We need the right half of a survey drone's body and fin, six a year. It joins the left half on the middle plane. Datum: y forward from the wing's leading edge, z up from 1 mm below the belly's lowest point.

Outer lines, as y: half width, belly, deck:
- 327: 23, 105, 151
- 200: 58, 43, 187
- 0: 68, 16, 187
- −250: 66, 2, 146
- −500: 43, 17, 118
- −823: 6, 42, 104

The fin rises to z 363 and is 12 mm thick at its rear edge.

Leave openings for the hatch and for the wing at 4° (leading edge at z 166), for cameras from y 18 to −128, and for 12 mm launch pin collars at (106, 49) and (−273, 24). The rudder servo's 60 mm cover is at (−752, 201), and a hand-mated plug at (−609, 72). Cooling air for the motor and its controller enters at the nose and leaves through the left half.

The wing's saddle, 24 mm wide, passes through the side at y −71, from z 141 up. The deck takes a 19 mm switch at x 20, y −309, a satellite receiver's leads on the seam at y −378, and an antenna socket on the seam at y −564 with two screws in this half. An aerial's lead leaves by a 6 mm grommet at (70, 115). Strips bonded across the seam back it.

Each launch pin's 325 N goes into a bar across the body; blocks bonded inside spread it into this half and its lower stiffener. Keep it light and cheap.

A large, curved, lightly loaded skin at six a year suits vacuum forming. Laminating would be lighter but needs lay-up and cure for every half. I use ABS, on average 1.2 mm thick over the body after forming. There the sheet stretches to about 1.7 times its area, so it starts at 2 mm. The shallow fin hardly stretches it and stays about 1.9 mm thick, not 1.2 mm as drawn. That adds some 25 g, and the spars, cap and servo frame inside the fin must be made 0.7 mm slimmer on this side.

The half leaves its mould sideways, so belly and deck get 1.5° of draft and the lower and upper edges are generously rounded. Body and fin are one piece, which avoids a joint at the fin's foot. The edge stops 0.09 mm short of the middle plane to leave half the bond line.

All openings are cut after forming. Each launch pin gets a 12.5 mm hole, so its collar clears the skin and bears on the bar behind. The servo opening is 61 mm for the 60 mm cover. The plug is reached through a 22 × 32 mm window with rounded corners, with four screw holes round it for a plate.

Two 11 mm holes in the cheek and one of 20 mm in the chin admit cooling air. Four 3 mm holes in the belly let water out: at x 40 for y 50, −250 and −290, and at x 28 for y −475. Three are next to the frames that hold the water back, and the one at y −290 is where the belly is lowest. All lie clear of the strips across the seam. The belly rises only 1.5° toward them, so in this half at most 1.5 mm of water stays at the seam. Holes low in the side would lie 16 to 55 mm above the belly, and water would stay below them.

CAD program (CadQuery, mm):

```python
"""Right shell."""

import math
from functools import cache
import cadquery as cq

FILLED = 0.15
SIDES = (1, -1)
BODY = [(327, 23, 105, 151, 22, 22), (300, 35, 91, 164, 30, 30), (260, 47, 70, 176, 33, 33), (200, 58, 43, 187, 30, 32),
        (150, 63, 28, 190, 24, 29), (100, 66, 22, 189, 20, 27), (0, 68, 16, 187, 18, 24), (-150, 68, 7, 168, 18, 18),
        (-250, 66, 2, 146, 18, 16), (-290, 64, 1, 143, 18, 16), (-380, 56, 6, 130, 17, 16), (-500, 43, 17, 118, 15, 15),
        (-620, 30, 27, 115, 13, 14), (-720, 19, 35, 113, 10, 15), (-790, 8.7, 40, 107, 6, 7.5), (-823, 6.2, 42, 104, 5, 5)]
NOSE_Y, POST_Y = BODY[0][0], BODY[-1][0]
SHELL, DRAFT, OVERRUN = 1.2, 1.5, 4  # the mould runs on beyond the trimmed ends
PARTING = 0.09  # half the bond line between the shells
FIN = [(85, -612), (106, -618), (122, -636), (140, -649), (165, -657), (250, -675), (363, -699)]  # z, leading edge
FIN_TOP, FIN_HALF, FIN_SLOPE = FIN[-1][0], 6, 4.3
FIN_BLEND = [(80, 5), (100, 5), (108, 5), (114, 3), (122, 1), (138, 0), (150, 0)]  # z, what the fin's nose swells by toward the boom
HATCH_LINE = [(-6, 162), (50, 158), (100, 152), (180, 140), (235, 134), (272, 144), (298, 162), (312, 180)]  # y, z
BAY_END, BAY_DIP, TRIM_R = -254, 139, 6.5  # the opening under the wing
INLETS, INLET_D = [(294, 133), (301, 101)], 11  # cooling air: y, z
CHIN_INLETS, CHIN_INLET_X, CHIN_INLET_D = (232, 278), 21, 20  # y: a pair ahead of the controller, one on the left under the motor
DRAINS, DRAIN_D = [(40, 50), (40, -250), (40, -290), (28, -475)], 3  # in the right half's belly, where water gathers: x, y
LAUNCH_PINS, LAUNCH_HOLE = [(106, 49), (-273, 24)], 12.5  # y, z
SWITCH_X, SWITCH_Y, SWITCH_D = 20, -309, 19
GPS_Y, ANTENNA_Y, SEAM_NOTCH = -378, -564, 7
ANTENNA_SCREWS = [(x, y) for y in (-589, -527) for x in (14, -14)]
ACCESS_AT = (-609, 72)
ACCESS_HOLE = (22, 32)
ACCESS_SCREWS = [(x, y) for x in (14.5, -14.5) for y in (21, -21)]
AERIAL_AT = (70, 115)
CAMERAS = (-5, -55, -105)
BAY_Y = CAMERAS[1]
BELLY_HOLE = (44, 146)
FOIL = [(0.0125, 0.020, -0.013), (0.03, 0.033, -0.019), (0.08, 0.057, -0.027), (0.17, 0.080, -0.033), (0.3, 0.094, -0.035),
        (0.45, 0.091, -0.031), (0.6, 0.073, -0.021), (0.7, 0.056, -0.016)]
FOIL_KNOTS = [0, *(math.sqrt(a) + a for a, _, _ in FOIL)]
CHORD = 280
EDGE = 0.75
WING_Z, INCIDENCE = 166, 4
BOLT_Y = -72
SADDLE, SADDLE_TOP = (168, 24, 10), -9.9
HINGE_GAP = 1
RUDDER_Z = 213
COVER_D = 60
COVER_T = 1
COVER_AT = (-12, -7.5)
COVER_UP = 7
RUDDER_SERVO = (79, -8, -1.3)  # from the hinge: ahead, out, tilt


def tan(degrees):
    return math.tan(math.radians(degrees))


def between(rows, at):
    """The row at this station, on curves that pass through the given rows and never overshoot them."""
    rows = sorted(rows)
    rates = [[(v - u) / (b[0] - a[0]) for u, v in zip(a, b)] for a, b in zip(rows, rows[1:])]
    slopes = [rates[0], *([2 * p * q / (p + q) if p * q > 0 else 0 for p, q in zip(a, b)] for a, b in zip(rates, rates[1:])), rates[-1]]
    if not rows[0][0] < at < rows[-1][0]:
        k = -1 if at > rows[0][0] else 0
        return [v + s * (at - rows[k][0]) for v, s in zip(rows[k], slopes[k])][1:]
    k = max(i for i, r in enumerate(rows) if r[0] <= at)
    h = rows[k + 1][0] - rows[k][0]
    t = (at - rows[k][0]) / h
    return [(1 + 2 * t) * (1 - t) ** 2 * a + t * (1 - t) ** 2 * h * p + t * t * (3 - 2 * t) * b + t * t * (t - 1) * h * q
            for a, b, p, q in zip(rows[k], rows[k + 1], slopes[k], slopes[k + 1])][1:]


def lines(*points):
    return [cq.Edge.makeLine(a, b) for a, b in zip(points, points[1:])]


def body_row(y, inset=0.0):
    """Half width, belly, deck and corner radii of the fuselage at y, this far inside its outer face."""
    row, ahead, behind = (between(BODY, y + d) for d in (0, 1, -1))
    w, z0, z1 = (v + way * inset * math.hypot(1, (a - b) / 2) for v, a, b, way in zip(row, ahead, behind, (-1, 1, -1)))
    return w, z0, z1, min(row[3] - inset, w - 0.5), min(row[4] - inset, w - 0.5)


def body_corners(y, inset):
    """Centre and radius of the lower and the upper corner, and which way each lies from its flat."""
    w, z0, z1, r0, r1 = body_row(y, inset)
    return [(w - r, z + way * ((w - r) * tan(DRAFT) + r * math.hypot(1, tan(DRAFT))), r, way) for z, r, way in ((z0, r0, 1), (z1, r1, -1))]


def body_section(y, inset=0.0, past=0.0):
    """The right half of the fuselage's outline: a flat side, round corners, belly and deck with draft."""
    low, high = ([cq.Vector(-past, y, flat - way * past * tan(DRAFT)),
                  *(cq.Vector(x + r * math.sin(a), y, z - way * r * math.cos(a)) for a in map(math.radians, (DRAFT, 45, 90)))]
                 for (x, z, r, way), flat in zip(body_corners(y, inset), body_row(y, inset)[1:3]))
    return cq.Wire.assembleEdges([*lines(*low[:2]), cq.Edge.makeThreePointArc(*low[1:]), *lines(low[3], high[3]),
                                  cq.Edge.makeThreePointArc(*high[:0:-1]), *lines(high[1], high[0], low[0])])


@cache
def body_half(inset=0.0, past=0.0, steps=64):
    """The right half of the body, untrimmed at its open ends. It reaches past the middle by this length."""
    beyond = OVERRUN + inset
    stations = [POST_Y - beyond + (NOSE_Y - POST_Y + 2 * beyond) * k / steps for k in range(steps + 1)]
    return cq.Solid.makeLoft([body_section(y, inset, past) for y in stations])


def fin_section(z, inset, past, beyond):
    """Half the fin's section at z: the hinge at the post, a flat flank, then an elliptic nose."""
    lead, above, below = (between(FIN, z + d)[0] for d in (0, 1, -1))
    length, sweep, swell = lead - POST_Y, (above - below) / 2, between(FIN_BLEND, z)[0]
    flank, nose = 0.35 * length, length - inset * math.hypot(1, min(abs(sweep), 4))

    def high(x):
        return FIN_HALF + tan(FIN_SLOPE) * x - inset

    def place(x, out):
        return cq.Vector(out, POST_Y + x, z)

    curve = []
    for a in map(math.radians, range(0, 91, 15)):
        x = flank + (nose - flank) * math.sin(a)
        curve.append(place(x, high(x) * math.cos(a) + swell * math.sin(2 * a)))
    back = [place(-beyond, -past), place(-beyond, high(-beyond)), curve[0]]
    front = [place(nose, 0), place(nose, -past), back[0]]
    ends = [cq.Vector(tan(FIN_SLOPE), 1, 0) * (nose - flank), cq.Vector(-(high(nose) + 2 * swell), 0, 0)]
    spline = cq.Edge.makeSpline(curve, tangents=ends, parameters=[k * math.pi / 12 for k in range(7)], scale=False)
    return cq.Wire.assembleEdges([*lines(*back), spline, *lines(*front)])


def fin_half(inset, past, steps=40):
    foot, beyond = FIN[0][0] - inset, OVERRUN + inset
    return cq.Solid.makeLoft([fin_section(foot + (FIN_TOP + beyond - foot) * k / steps, inset, past, beyond) for k in range(steps + 1)])


def hull_half(inset, past):
    return body_half(inset, past).fuse(fin_half(inset, past))


def foil_points(chord, side, inset=0.0):
    """The upper (1) or lower (-1) face of a wing section: points from the leading to the trailing edge, and the curve's end tangents.
    The last stretch is straight."""
    line = [cq.Vector(0, 0), *(cq.Vector(-a * chord, (u if side > 0 else l) * chord) for a, u, l in FOIL), cq.Vector(-chord, side * EDGE)]
    aft = (line[-1] - line[-2]).normalized()
    ends = [cq.Vector(0, side * 0.17 * chord), aft * (0.63 * chord)]
    curve = cq.Edge.makeSpline(line[:-1], tangents=ends, parameters=FOIL_KNOTS, scale=False)
    ways = [curve.tangentAt(k, mode="parameter") for k in FOIL_KNOTS] + [aft]
    points = [p + cq.Vector(-w.y, w.x) * (side * inset) for p, w in zip(line, ways)]
    points[-1] = points[-1] - aft * ((points[-1].x + chord) / aft.x)
    ends[0] = ends[0] * (1 - inset / (0.03 * chord))
    return points, ends


def foil_solid(plane, chord, inset, keep, length):
    """A whole wing section, with this share of its straight rear part, extruded."""
    (upper, upper_ends), (lower, lower_ends) = (foil_points(chord, side, inset) for side in SIDES)
    top, bottom = (p[-2] + (p[-1] - p[-2]) * keep for p in (upper, lower))
    return (
        plane.spline(upper[:-1], tangents=upper_ends, parameters=FOIL_KNOTS, scale=False)
        .polyline([(p.x, p.y) for p in (top, bottom, lower[-2])], includeCurrent=True)
        .spline(lower[:-1], tangents=lower_ends, parameters=FOIL_KNOTS, scale=False)
        .wire()
        .extrude(length)
    )


def surface_spot(start, end, up):
    """Where the way from start to end meets the fuselage: a plane with z square to the skin."""
    body, start, end = body_half(), cq.Vector(*start), cq.Vector(*end)
    inside = cq.Edge.makeLine(start, end).intersect(body)
    at = min((v.Center() for v in inside.Vertices()), key=lambda p: (p - start).Length)
    vertex = cq.Vertex.makeVertex(at.x, at.y, at.z)
    out = min(body.Faces(), key=lambda f: f.distance(vertex)).normalAt(at)
    return cq.Plane(at, cq.Vector(*up).cross(out), out)


def side_spot(y, z):
    """The fuselage's right side at this place: z points out of it."""
    return surface_spot((100, y, z), (-10, y, z), (0, 0, 1))


def deck_spot(x, y):
    """The fuselage's top at this place: z points out of it."""
    return surface_spot((x, y, 300), (x, y, -50), (0, 1, 0))


def belly_spot(x, y):
    """The right half's underside at this place: z points out of it."""
    return surface_spot((x, y, -50), (x, y, 300), (0, 1, 0))


RUDDER_HINGE = (cq.Location((FIN_HALF + FILLED, POST_Y, RUDDER_Z)) * cq.Location((0, 0, 0), (0, 1, 0), 90)
                * cq.Location((0, 0, 0), (1, 0, 0), FIN_SLOPE) * cq.Location((0, -HINGE_GAP, 0)))
RUDDER_UNIT = RUDDER_HINGE * cq.Location((0, RUDDER_SERVO[0], RUDDER_SERVO[1]), (1, 0, 0), RUDDER_SERVO[2])
RUDDER_COVER = RUDDER_UNIT * cq.Location((-COVER_AT[0], COVER_AT[1], COVER_UP + COVER_T / 2))


def wing_plane():
    """The wing's section plane, seen from the side: x forward along the chord."""
    return cq.Workplane("YZ", origin=(-1, 0, WING_Z)).transformed(rotate=(0, 0, INCIDENCE))


def top_openings():
    """What is trimmed from both shells for the hatch and the wing."""
    hatch = (
        cq.Workplane("YZ", origin=(-1, 0, 0))
        .spline(HATCH_LINE)
        .polyline([(HATCH_LINE[-1][0], 210), (-60, 210), (-60, 170)], includeCurrent=True)
        .close()
        .extrude(80)
    )
    wing = foil_solid(wing_plane(), CHORD, -0.15, 0.55, 80)
    above_wing = wing_plane().polyline([(-30, 5), (-30, 40), (-240, 40), (-240, 0)]).close().extrude(80)
    bay = (
        cq.Workplane("YZ", origin=(-1, BAY_END + 18, BAY_DIP + 25))
        .rect(36, 50)
        .extrude(80)
        .edges("|X")
        .fillet(TRIM_R)
    )
    return [hatch, wing, above_wing, bay]


def saddle_notch():
    return (
        wing_plane()
        .center(BOLT_Y - 0.9, SADDLE_TOP - SADDLE[2] - 2.2 + 10)
        .rect(SADDLE[1] + 0.6, 20)
        .extrude(80)
        .edges("|X")
        .fillet(2.1)
    )


SEAM_NOTCHES = [(0, y, body_row(y)[2]) for y in (GPS_Y, ANTENNA_Y)]


def shell_holes():
    """Place and diameter of the holes that are drilled in both shells, on the right one."""
    return [*((side_spot(y, z), INLET_D) for y, z in INLETS), (belly_spot(CHIN_INLET_X, CHIN_INLETS[0]), CHIN_INLET_D),
            *((cq.Plane(side_spot(y, z).origin, (0, 1, 0), (1, 0, 0)), LAUNCH_HOLE) for y, z in LAUNCH_PINS),
            (deck_spot(SWITCH_X, SWITCH_Y), SWITCH_D + 0.5), *((deck_spot(x, y), 2.5) for x, y in ANTENNA_SCREWS if x > 0)]


def right_holes():
    return [(side_spot(*AERIAL_AT), 6), *((belly_spot(*at), DRAIN_D) for at in DRAINS)]


def drill(part, holes):
    for at, d in holes:
        part = part.cut(cq.Workplane(at).workplane(offset=-4.5).circle(d / 2).extrude(9))
    return part


def shell():
    """Half the fuselage with its fin."""
    p = cq.Workplane(obj=hull_half(0, 3)).cut(hull_half(SHELL, 4))
    p = p.intersect(
        cq.Workplane("XY").box(100, NOSE_Y - POST_Y, FIN_TOP + 10, centered=False).translate((PARTING, POST_Y, -10))
    )
    for trim in (*top_openings(), saddle_notch()):
        p = p.cut(trim)
    p = p.cut(cq.Workplane("XY", origin=(0, BAY_Y, 0)).box(*BELLY_HOLE, 60))  # camera opening
    for at in SEAM_NOTCHES:
        p = p.cut(cq.Workplane("XY", origin=at).box(SEAM_NOTCH, SEAM_NOTCH, 12))
    return drill(p, shell_holes())


def right_openings():
    """For the rudder's servo and behind the access plate."""
    _, y, z = RUDDER_COVER.toTuple()[0]
    servo = cq.Workplane("YZ", origin=(0, y, z)).circle(COVER_D / 2 + 0.5).extrude(80)
    access = cq.Workplane("YZ", origin=(0, *ACCESS_AT)).rect(*ACCESS_HOLE).extrude(80).edges("|X").fillet(4)
    return [servo, access]


result = shell()
for opening in right_openings():
    result = result.cut(opening)
result = drill(result, right_holes())
result = result.cut(
    cq.Workplane(side_spot(*ACCESS_AT)).workplane(offset=-4.5).pushPoints(ACCESS_SCREWS).circle(2.5 / 2).extrude(9)
)
```
